- Takes the charging current from a dock's spring contact into a sweeping robot; two sit on its nose, one above the other at 35 mm pitch.
- Current 20 A, for about three hours a day.
- The robot docks with up to 30 mm of sideways error and 4 mm in height.
- It lies on a flat plastic pad with 4.5 mm holes, 50 mm apart and level; cables connect behind the pad.
- Exposed to rain, road salt and scraping by the spring contact.
- 4,000 a year.

The docking error sets the face: 76 mm long covers ±38 and leaves 8 mm beyond the worst sideways error; 12 mm high covers ±6 against 4. At 35 mm pitch that keeps 23 mm of plastic between the two poles.

Flat brass bar, 12 × 5 mm, is sawn to length and needs no other shaping. Its section of 60 mm² carries 20 A at 0.33 A/mm², so it stays cool. The 5 mm thickness is there for the back: two M4 brass studs are welded on at 50 mm pitch, through the pad's holes, and the front stays free of screw heads that would catch the spring contact. An ordinary M4 weld stud has a flange at its root, 5.5 mm wide and about 1 mm thick, which does not enter a 4.5 mm hole and would hold the bar about 1 mm off the pad. The nose's designer is therefore asked to mould a counterbore into the front of each of the pad's four holes, 6.5 mm wide and 1.5 mm deep. It takes the flange in, so that the bar lies flat and covers it, and leaves 1.5 mm of the 3 mm pad behind it. The pad still has plain holes, on which the bar does not yet lie flat; the counterbores must be in it before the contacts are made.

Tumbling takes the saw's burrs off. After welding, 5 µm of nickel goes over bar and studs against salt and tarnish. Steel would be cheaper, but rusts as soon as the spring has scraped through its plating.

The model, in build123d:

```python
"""Dock contact."""

import math
from build123d import *

def sin(degrees):
    return math.sin(math.radians(degrees))


def tan(degrees):
    return math.tan(math.radians(degrees))


def rect(u0, u1, v0, v1, radius=0):
    return [(u0, v0, radius), (u1, v0, radius), (u1, v1, radius), (u0, v1, radius)]


def centred(u, v, radius=0, at=(0, 0)):
    return rect(at[0] - u / 2, at[0] + u / 2, at[1] - v / 2, at[1] + v / 2, radius)


CONTACT = (76, 12, 5)


def corners(points, grow=0.0):
    """The corners (u, v, radius) of an outline, anticlockwise and moved outward by grow."""
    if sum(a[0] * b[1] - b[0] * a[1] for a, b in zip(points, [*points[1:], points[0]])) < 0:
        points = points[::-1]
    out = []
    for k, p in enumerate(points):
        here = Vector(*p[:2])
        a, b = (here - Vector(*points[k - 1][:2])).normalized(), (Vector(*points[(k + 1) % len(points)][:2]) - here).normalized()
        here += Vector(a.Y + b.Y, -a.X - b.X) * (grow / (1 + a.dot(b)))
        out.append((here.X, here.Y, max(p[2] + math.copysign(1, a.cross(b).Z) * grow, 0.4) if len(p) > 2 and p[2] else 0))
    return out


def outline(points, plane=Plane.XY, grow=0.0):
    """A sketch of straight lines through the corners (u, v) or (u, v, radius)."""
    points, bends, edges = corners(points, grow), [], []
    for k, (u, v, radius) in enumerate(points):
        here = Vector(u, v)
        a, b = (Vector(*points[k - 1][:2]) - here).normalized(), (Vector(*points[(k + 1) % len(points)][:2]) - here).normalized()
        half = a.get_angle(b) / 2
        bends.append([here + a * (radius / tan(half)), here + (a + b).normalized() * (radius / sin(half) - radius), here + b * (radius / tan(half))] if radius else [here])
    for bend, after in zip(bends, [*bends[1:], bends[0]]):
        edges += [Edge.make_three_point_arc(*bend)] if len(bend) > 1 else []
        edges += [Edge.make_line(bend[-1], after[0])] if (bend[-1] - after[0]).length > 1e-5 else []
    return plane * Face(Wire(edges))


with BuildPart() as strip:
    extrude(outline(centred(*CONTACT[:2])), CONTACT[2])

result = strip.part
```
